This is the link between elbow and wrist of a small robot arm. It houses two joint modules. Datum: where the roll axis Z and the pitch axis Y cross.

- Roll module: seats at Z -172.5, output toward -Z, body toward +Z.
- Pitch module: seats at Y -58, output toward -Y, body toward +Y.
- Each module has a Ø61 pilot, a Ø77 flange 17.5 high, and a body Ø60 reaching 93 behind its seat. Six M3 screws on Ø71 stand 7.5 out of the flange, the first at -Y (roll) or +Z (pitch). A Ø3 dowel on Ø71 stands at -X.
- Neighbours' skins: Ø88 below Z -195, Ø86 beyond Y -59; leave 1 mm seams. A V-seal, Ø79 to Ø83.6, closes each: at the roll seam it is bonded to the elbow and runs on this link's foot, at the pitch seam it is bonded to this link.
- A cap closes the far side at Y 51, with three M2.5 screws on Ø65, one at +Z.
- Load: 30 N m bending, 33 N m twist.
- Splashes outside; cables pass between the modules.
- 1,500 a year.

Two barrels at right angles, hollow and blended, suit a casting round a sand core. At 1,500 a year a permanent die pays, so I use gravity die casting in A356, painted outside. The wall is 3.5 mm so that the metal fills it. At the narrowest tube, radius 39.5, the section modulus is π x 37.75² x 3.5 = 15,700 mm³, so 30 N m gives 1.9 MPa.

Both seats are rings 9 mm thick, bored Ø61 and tapped M3. The roll seat lies 21.5 mm inside the foot, in a Ø78.5 counterbore, so the flange is hidden and the seam stays at 1 mm. That leaves 4.25 mm of wall at the mouth and about 2.9 beside the seat. Between foot and wrist the tube narrows, and it leans up to 9 mm toward the output side of the pitch joint to meet that barrel smoothly.

The far side is cut flat at Y 51. Its Ø67 opening gives access to the pitch module's electronics, and three lugs 7 mm thick take the cap's screws. A dimple at each seam marks zero.

The model, in build123d:

```python
"""Forearm. The arm's axes are counted from its base: the roll axis is 4, the pitch axis 5."""

import math
from bisect import bisect
from functools import cache
from itertools import accumulate
from math import atan2, cos, hypot, radians, sin
from types import SimpleNamespace
from typing import NamedTuple
from build123d import *

SHOULDER_HEIGHT = 344
UPPER_ARM = 290
ELBOW_OFFSET = 50
FOREARM = 290
WRIST_OFFSET = 136
SEAM = 1  # running gap between two links
WALL = 3.5  # castings
BASE_HEIGHT = 130
BASE_ROWS = [(0, 124, 3.2), (35, 115, 3.1), (58, 107, 3), (72, 99, 2.8), (84, 89, 2.5), (100, 78, 2.2), (116, 69.5, 2), (BASE_HEIGHT, 64, 2)]  # height, half width, fullness
COLUMN_FOOT = BASE_HEIGHT + SEAM - SHOULDER_HEIGHT
COLUMN_ROWS = [(COLUMN_FOOT, 64), (-185, 56.5), (-150, 50.5), (-105, 48), (-60, 49), (0, 46)]  # height, radius
BIG_BARREL = 54  # radius at the seams of axes 2 and 3
ARM_KNEE = 228
ARM_TURN = atan2(ELBOW_OFFSET, UPPER_ARM - ARM_KNEE)
NECK_R = 44
NECK_TOP = 95
RING_WIDTH = 12
FOREARM_FOOT = NECK_TOP + SEAM - FOREARM
FOREARM_ROWS = [(FOREARM_FOOT, 43.5), (-130, 40), (-75, 39.5), (0, 43)]  # height, radius
FOREARM_LEAN = [(FOREARM_FOOT, 0), (-165, 0), (-75, 3), (0, 9)]  # height, shift toward the wrist
SMALL_BARREL = 43  # radius at the seam of axis 5
WRIST_SEAM, FOREARM_BACK, FOREARM_EDGE = -58, 64, 18
HEAD_FOOT = -65
HEAD_ROWS = [(HEAD_FOOT, 43), (-28, 44), (10, 43.5), (45, 42.7), (70, 41.3)]  # height, radius
COLLAR_D = 87
STOCK = 1.5  # cast on where a face is machined
RING_DEPTH = 9
LUG = 7
BOARD = 1.6
PLATE_STANDOFF = 9
LONG_STANDOFF = 14
BRAKE_EAR = 2
DRIVE_SPACER = 3
HEAT_PLATE = 3
HEAT_POST = (8, 27)
READ_HEIGHT = 1.3
DISC_THICK = 2
MOTOR_LIP = 1
OUTPUT_COLLAR = (4, 3.5)
ROTOR_SHIM = 0.3  # chosen in steps of 0.02, for 0.02 to 0.04 of end float


def module(**sizes):
    j = SimpleNamespace(**sizes)
    j.front = j.floor + j.bearing[2]  # the output bearing's front face
    j.brim = j.front + 1.5  # where the retainer seats on the gear housing
    j.hub_top = j.lid + 0.5
    j.boss = j.hub_top - 1.5  # where the sensor seats on the hub
    j.face = j.hub_top + 0.5 + j.sensor[3]  # where the next link seats on the sensor
    j.cup_face = j.floor - j.clamp_web
    j.nose = j.cup_face - 1  # rear face of the hub and of the bearing clamp
    j.ring_face = j.cup_face - j.cup_length
    j.ring_back = j.ring_face - j.ring[1]
    j.ledge = j.ring_face + j.ring[1]  # front of the ledge that takes the rigid ring's screws
    j.parting = j.ring_face - j.ring_pilot  # where the motor housing seats on the gear housing
    j.seal_floor = j.ring_back - 1 - j.shaft_seal[2]
    j.front_ball = j.seal_floor - 1 - j.ball[2]  # rear face of the front ball bearing
    j.stack = j.front_ball - 2.5 + j.nest[0]  # nest: how much further the front and the rear ball bearing reach in under the windings
    j.channel = j.stack + j.winding + 1
    j.rear = j.stack - j.motor[1] - j.winding - 1  # front face of the rear flange
    j.rear_boss = j.rear + j.nest[1]
    j.tail = j.rear_boss - j.ball[2] - 1.5
    j.rear_ball = j.rear_boss - j.ball[2] + ROTOR_SHIM  # rear face of the rear ball bearing
    j.encoder = j.tail - BRAKE_EAR - LONG_STANDOFF
    j.motor_track, j.output_track = j.encoder + READ_HEIGHT, j.encoder - BOARD - READ_HEIGHT  # the faces of the two encoder rings
    j.shaft_tail, j.tube_tail = j.motor_track + MOTOR_LIP, j.output_track - DISC_THICK - OUTPUT_COLLAR[1]  # the ends that they stop on
    j.tube_head = j.boss - 1.5  # stops under a lip in the hub
    j.plate = j.tail - HEAT_POST[1] if j.posts else j.encoder - BOARD - PLATE_STANDOFF  # front face of the heat plate
    j.driver = j.plate - HEAT_PLATE - DRIVE_SPACER
    j.lead_r = (j.motor[0] + j.motor[2]) / 4
    j.notch_r = j.lead_r + 1.3  # the motor's leads pass just outside the brake
    return j


BIG = module(name="Large", bearing=(50, 80, 13), rollers=64.3, floor=4, lid=22, flange=98, pilot=81, case=80, bolt=(4, 30, 90, 8), lid_screw=(3, 10, 4),  # thread, length, circle, count
             lip_seal=(56, 64, 3.5), sensor=(80, 61, 39, 8), spoke=(10, 5), sensor_pilot=2, window=58, hub_screw=(4, 18, 30, 8), rim_screw=(3, 10, 70, 8),  # sensor: outside, rim bore, hub, thickness
             gear=20, pitch_d=50.8, ring=(70, 7.5), ring_pilot=4, ring_screw=(3, 16, 62, 12), cup_length=21.5, cup_boss=(32, 16, 3.5), cup_screw=(3, 12, 24, 8), clamp_web=2.5,
             clamp_pilot=4.5, clamp_screw=(2.5, 12, 44, 8), shim_bore=63, posts=True, nest=(2.5, 2), tie_screw=(2.5, 45, 75, 4), circlip=(17, 16.2, 2.3, 3.8),  # circlip: shaft, groove, back, lugs
             motor=(70, 10, 51, 40), winding=5, rim=2, ball=(20, 32, 7), ball_name="6804", ball_split=23.8, shaft_seal=(20, 28, 4), shaft_end=18, flats=16.6, tube=12, rear_screw=(2.5, 10, 75, 2), pilot_relief=0, brake_d=56,
             motor_nm=0.75, gear_nm=(64, 107), brake_nm=0.8, rated=56, peak=85, grams=dict(outer=157, inner=113, ring=105, cup=50, cam=75, stack=89, windings=103, rotor=72, brake=120, disc=18, shim=0.6))
SMALL = module(name="Small", bearing=(40, 65, 10), rollers=52, floor=3, lid=17.5, flange=77, pilot=61, case=60, bolt=(3, 25, 71, 6), lid_screw=(2.5, 8, 3),
               lip_seal=(45, 53, 3), sensor=(64, 47, 29, 6), spoke=(7.5, 3.5), sensor_pilot=1.5, window=46, hub_screw=(3, 14, 22, 6), rim_screw=(2.5, 8, 56, 6),
               gear=14, pitch_d=35.6, ring=(50, 6), ring_pilot=3.5, ring_screw=(3, 12, 44, 6), cup_length=18.5, cup_boss=(23, 11, 3), cup_screw=(3, 12, 17, 6), clamp_web=2,
               clamp_pilot=4, clamp_screw=(2.5, 10, 34, 6), shim_bore=52, posts=False, nest=(0, 0), tie_screw=(2.5, 40, 55, 4), circlip=(13, 12.4, 2, 3.4),
               motor=(50, 8, 35, 26), winding=4, rim=1.6, ball=(15, 24, 5), ball_name="6802", ball_split=17.9, shaft_seal=(15, 21, 3), shaft_end=13.5, flats=12.7, tube=10, rear_screw=(2.5, 10, 55, 2), pilot_relief=4, brake_d=42,
               motor_nm=0.25, gear_nm=(14, 36), brake_nm=0.25, rated=14, peak=28, grams=dict(outer=88, inner=62, ring=42, cup=18, cam=27, stack=42, windings=44, rotor=31, brake=70, disc=9, shim=0.3))
SEAT_DOWEL = (3, 8)
COUPLING_TOP = 93
UP, DOWN, LEFT, RIGHT = (0, 0, 1), (0, 0, -1), (0, 1, 0), (0, -1, 0)


def facing(origin, toward, side=(1, 0, 0)):
    return Plane(origin, x_dir=side, z_dir=toward).location


BASE_SEAT, SHOULDER_SEAT, ELBOW_SEAT, ROLL_SEAT, TOOL_SEAT = BASE_HEIGHT - BIG.sensor_pilot + BIG.face, -64, -29, COUPLING_TOP + SMALL.face, -43
SEAT = {1: facing((0, 0, BASE_SEAT - SHOULDER_HEIGHT), DOWN, RIGHT), 2: facing((0, SHOULDER_SEAT, 0), RIGHT, UP),
        3: facing((ELBOW_OFFSET, ELBOW_SEAT, UPPER_ARM), LEFT, (sin(ARM_TURN), 0, cos(ARM_TURN))),
        4: facing((0, 0, ROLL_SEAT - FOREARM), DOWN, RIGHT), 5: facing((0, WRIST_SEAM, 0), RIGHT, UP), 6: facing((0, 0, TOOL_SEAT), DOWN, RIGHT)}
OUT = {1: facing((0, 0, BASE_SEAT), DOWN, RIGHT), 2: facing((0, SHOULDER_SEAT, 0), RIGHT, UP), 3: facing((0, ELBOW_SEAT, 0), LEFT, UP),
       4: facing((-ELBOW_OFFSET, 0, ROLL_SEAT), DOWN, RIGHT), 5: facing((0, WRIST_OFFSET + WRIST_SEAM, 0), RIGHT, UP), 6: facing((0, 0, TOOL_SEAT), DOWN, RIGHT)}
CAPS = {"Shoulder": SimpleNamespace(at=facing((0, 30, 0), LEFT), r=44, rim=43.8, opening=40.5, screws=37.5, start=0),
        "Elbow": SimpleNamespace(at=facing((0, 29, 0), LEFT), r=44, rim=43.8, opening=40.5, screws=37.5, start=90),
        "Forearm": SimpleNamespace(at=facing((0, 51, 0), LEFT), r=50, rim=38.3, opening=33.5, screws=32.5, start=30)}
CAP_FOOT = 1.2


def curve(rows):
    """A fair curve through (station, size) rows that never overshoots them."""
    xs, ys = zip(*rows)
    rates = [(b[1] - a[1]) / (b[0] - a[0]) for a, b in zip(rows, rows[1:])]
    slopes = [rates[0], *(2 * p * q / (p + q) if p * q > 0 else 0 for p, q in zip(rates, rates[1:])), rates[-1]]

    def at(x):
        if not xs[0] < x < xs[-1]:
            end = 0 if x <= xs[0] else -1
            return ys[end] + slopes[end] * (x - xs[end])
        k = bisect(xs, x) - 1
        step = xs[k + 1] - xs[k]
        return hermite(ys[k], slopes[k] * step, ys[k + 1], slopes[k + 1] * step, (x - xs[k]) / step)
    return at


def hermite(start, leaving, end, arriving, t):
    return start * ((1 + 2 * t) * (1 - t) ** 2) + leaving * (t * (1 - t) ** 2) + end * (t * t * (3 - 2 * t)) + arriving * (t * t * (t - 1))


def ease(value, start, end):
    return hermite(0, 0, 1, 0, min(max((value - start) / (end - start), 0), 1))


def rounded(side, end, radius):
    """Two faces that meet in a rounded edge."""
    return hypot(max(side + radius, 0), max(end + radius, 0)) + min(max(side, end) + radius, 0) - radius


def blend(one, other, reach):
    """Two bodies that flow into each other."""
    return min(one, other) - max(reach - abs(one - other), 0) ** 3 / (6 * reach * reach + 1e-9)


def forearm_shape(x, y, z, radius=curve(FOREARM_ROWS), lean=curve(FOREARM_LEAN)):
    barrel = rounded(hypot(x, z) - SMALL_BARREL + 0.03 * (y - WRIST_SEAM), y - FOREARM_BACK, FOREARM_EDGE)
    post = rounded(hypot(x, y + lean(z)) - radius(z), z - 10, 30)
    return blend(barrel, post, 42 * ease(y, WRIST_SEAM, -30))


def hoop(centre, heading, radius, side=(1, 0, 0)):
    return Plane(centre, x_dir=side, z_dir=heading), radius


def onto(shape, point, wall=0, plane=None):
    """The nearest point on the shape, or wall inside it; within the plane, if one is given."""
    x, y, z = point
    for _ in range(12):
        here = shape(x, y, z)
        if abs(here + wall) < 2e-4:
            break
        slope = [(shape(*p) - here) / 1e-3 for p in ((x + 1e-3, y, z), (x, y + 1e-3, z), (x, y, z + 1e-3))]
        if plane:
            slope = list(Vector(slope) - plane.z_dir * plane.z_dir.dot(Vector(slope)))
        step = (here + wall) / max(sum(s * s for s in slope), 0.5)
        x, y, z = x - step * slope[0], y - step * slope[1], z - step * slope[2]
    return x, y, z


def divided(line, count):
    """The line divided into steps that grow finer toward its end, where a neck turns in to its seam."""
    run = [0, *accumulate(math.dist(a, b) + 1e-9 for a, b in zip(line, line[1:]))]
    spots = [(bisect(run, s := run[-1] * (k / count + 0.6 * (k / count) ** 5 * (1 - k / count))) - 1, s) for k in range(1, count)]
    return [line[0], *(tuple(a + (b - a) * (s - run[i]) / (run[i + 1] - run[i]) for a, b in zip(line[i], line[i + 1])) for i, s in spots), line[-1]]


def skin(shape, hoops, steps, wall=0, start=0, around=44):
    """A smooth tube from the first hoop to the last: it starts as a mitred pipe and is faired onto the shape, or wall inside it."""
    turns = [radians(start) + math.tau * (k + 0.3) / around for k in range(around)]
    rings = [[Vector(onto(shape, plane.from_local_coords((r * cos(a), r * sin(a), 0)), wall, plane)) for a in turns] for plane, r in hoops]
    lines = [[tuple(p)] for p in rings[0]]
    for (plane, _), starts, ends, count in zip(hoops, rings, rings[1:], steps):
        for line, a, b in zip(lines, starts, ends):
            line += divided([tuple(a), tuple(a + plane.z_dir * plane.z_dir.dot(b - a) * 0.98), tuple(b)], count)[1:]
    for _ in range(8):
        lines = [divided([line[0], *(onto(shape, [(a + 2 * b + c) / 4 for a, b, c in zip(*trio)], wall) for trio in zip(lines[k - 1][1:-1], line[1:-1], lines[(k + 1) % around][1:-1])), line[-1]], sum(steps))
                 for k, line in enumerate(lines)]
    sections = list(zip(*lines))
    sections[1:-1] = [[onto(shape, p, wall) for p in row] for row in sections[1:-1]]
    side = Shell.make_loft([ring_through(row, 3e-7) for row in sections]).face()
    return Solid(Shell([side, Face(ring_through(sections[0])), Face(ring_through(sections[-1]))])).fix()


def ring_through(points, gap=0):
    """A smooth ring. Left open by a hair, it keeps its start and its sense in a loft."""
    way = (Vector(points[1]) - Vector(points[-1])) * (2 / 3) - (Vector(points[2]) - Vector(points[-2])) / 12
    return Wire([Edge.make_spline([*points, Vector(points[0]) - way.normalized() * gap], [way, way], parameters=list(range(len(points) + 1)), scale=False)])


@cache
def forearm_skin(wall=0):
    return skin(forearm_shape, [hoop((0, 0, FOREARM_FOOT), UP, 43.5), hoop((0, WRIST_SEAM, 0), RIGHT, SMALL_BARREL)], (46,), wall)


PITCH = {1.6: 0.35, 2: 0.4, 2.5: 0.45, 3: 0.5, 4: 0.7, 6: 1}


class Holes(NamedTuple):
    """A pattern of holes that enter at height z and run down (way -1) or up (way 1)."""
    kind: str  # drilled (through), blind, reamed, flat (a counterbore), tapped (blind) or tapped through
    d: float
    spots: list
    z: float
    depth: float
    way: int = -1

    @property
    def drilled(self):
        return self.depth + 3 * PITCH[self.d] if self.kind == "tapped" else self.depth


def circle_of(diameter, count, start=0.0):
    return [(diameter / 2 * cos(a), diameter / 2 * sin(a)) for a in (radians(start + 360 * k / count) for k in range(count))]


def pattern(screw, half_step=False):
    return circle_of(screw[2], screw[3], 180 / screw[3] if half_step else 0)


def drum(d, z0, z1, at=Location(), top_d=None):
    """A cylinder, or a cone with draft, between two heights of a frame."""
    plane = Plane(at * Pos(0, 0, min(z0, z1)))
    low, high = (d, top_d) if z0 < z1 else (top_d, d)
    return Solid.make_cone(low / 2, high / 2, abs(z1 - z0), plane) if top_d else Solid.make_cylinder(d / 2, abs(z1 - z0), plane)


def bores(patterns, at=Location()):
    """What the patterns take out. Threads are plain at their major diameter, with the tap drill running on under a blind one."""
    out = []
    for h in patterns:
        for spot in h.spots:
            bore = drum(h.d, h.z, h.z + h.way * h.depth, at * Pos(*spot))
            out.append(bore.fuse(drum(h.d - PITCH[h.d], h.z, h.z + h.way * h.drilled, at * Pos(*spot))) if h.kind == "tapped" else bore)
    return out


def dowel_spots(j):
    return SimpleNamespace(seat=circle_of(j.bolt[2], 1, 540 / j.bolt[3]), hub=circle_of(j.sensor[2] - 4.6, 1, 360 / j.hub_screw[3]), rim=circle_of(j.rim_screw[2], 1, 360 / j.rim_screw[3]))


def dowel_hole(dowel, spots, z, way=-1):
    """Slides over the half of a dowel that stands out."""
    return Holes("blind", dowel[0] + 0.1, spots, z, dowel[1] / 2 + 1, way)


def seat_dowel(j):
    return dowel_hole(SEAT_DOWEL, dowel_spots(j).seat, 0)


def seat_thread(j):
    return Holes("tapped", j.bolt[0], pattern(j.bolt), 0, j.bolt[1] - j.lid + 1.5)


def seat_cuts(j, at, recess=0):
    """A module's seat: the pilot bore (H7) with its lead-in, the flange's threads and dowel hole, and a counterbore where the flange is sunk."""
    cuts = [drum(j.pilot, 1, -30 if j is BIG else -RING_DEPTH - 1, at), drum(j.pilot + 1.2, 0.1, -0.5, at, j.pilot), *bores([seat_thread(j), seat_dowel(j)], at)]
    return cuts + [drum(j.flange + 1.5, 0, recess, at)] * bool(recess)


def cap_spots(cap):
    return circle_of(2 * cap.screws, 3, cap.start)


def cap_holes(cap):
    return [Holes("flat", 5.8, cap_spots(cap), 0, CAP_FOOT), Holes("tapped through", 2.5, cap_spots(cap), 0, LUG + 0.5)]


def cap_opening(cap, top=STOCK):
    """The cored opening under a cap, with three lugs left standing."""
    with BuildPart() as opening:
        with BuildSketch(Plane(cap.at).offset(-LUG - 1)):
            Circle(cap.opening)
            with PolarLocations(cap.screws + 1, 3, cap.start):
                Circle(6, mode=Mode.SUBTRACT)
        extrude(amount=LUG + 1 + top)
    return opening.part


def cap_cuts(cap):
    return [drum(2 * cap.r, 0, 40, cap.at), *bores(cap_holes(cap), cap.at)]


def zero_mark(at, radius, z, angle=0):
    """Place of a dimple beside a seam; two in line show an axis at zero."""
    return at * Rot(0, 0, angle) * Pos(radius, 0, z) * Rot(0, 90, 0)


MARK = Holes("flat", 2, [(0, 0)], 1.5, 2.2)
MARKS = {"Base": [zero_mark(Location(), curve([r[:2] for r in BASE_ROWS])(BASE_HEIGHT - 5), BASE_HEIGHT - 5, 90)],
         "Column": [zero_mark(Location(), curve(COLUMN_ROWS)(COLUMN_FOOT + 5), COLUMN_FOOT + 5, 90), zero_mark(SEAT[2], BIG_BARREL, -14, -90)],
         "Upper arm": [zero_mark(OUT[2], BIG_BARREL, -6, -90), zero_mark(SEAT[3], BIG_BARREL, -21, 90 - math.degrees(ARM_TURN))],
         "Elbow housing": [zero_mark(OUT[3], BIG_BARREL, -14, 90), zero_mark(Pos(-ELBOW_OFFSET, 0, 0), NECK_R, NECK_TOP - RING_WIDTH - 4, 90)],
         "Forearm": [zero_mark(Location(), curve(FOREARM_ROWS)(FOREARM_FOOT + 4), FOREARM_FOOT + 4, 90), zero_mark(SEAT[5], SMALL_BARREL, -4)],
         "Wrist housing": [zero_mark(OUT[5], SMALL_BARREL, SEAM + 4, 180), zero_mark(Location(), curve(HEAD_ROWS)(HEAD_FOOT + 4), HEAD_FOOT + 4, 90)],
         "Collar": [zero_mark(Location(), COLLAR_D / 2, HEAD_FOOT - SEAM - 4, 90)]}


def mark_cuts(link):
    return [bore for at in MARKS[link] for bore in bores([MARK], at)]


ROLL_RECESS = ROLL_SEAT - NECK_TOP - SEAM


def sunk_seat_room(at, recess):
    return [drum(SMALL.flange + 1.5 - 2 * STOCK, STOCK, recess + 1, at), drum(SMALL.pilot - 2 * STOCK, STOCK, -RING_DEPTH - 1, at)]


@cache
def forearm_room():
    cap = CAPS["Forearm"]
    with BuildPart() as room:
        add(forearm_skin(WALL))
        add([drum(110, ROLL_RECESS + 1, -RING_DEPTH, SEAT[4]), drum(130, 1, -RING_DEPTH, SEAT[5]), drum(110, -LUG, 30, cap.at)], mode=Mode.SUBTRACT)
        add([*sunk_seat_room(SEAT[4], ROLL_RECESS), drum(SMALL.pilot - 2 * STOCK, STOCK, -RING_DEPTH - 1, SEAT[5]), cap_opening(cap)])
    return room.part


outside = forearm_skin()
room = forearm_room()
cuts = [*seat_cuts(SMALL, SEAT[4], ROLL_RECESS + 1), *seat_cuts(SMALL, SEAT[5]), *cap_cuts(CAPS["Forearm"]), *mark_cuts("Forearm")]

with BuildPart() as link:
    add(outside)
    add(room, mode=Mode.SUBTRACT)
    for cut in cuts:
        add(cut, mode=Mode.SUBTRACT)

result = link.part
```
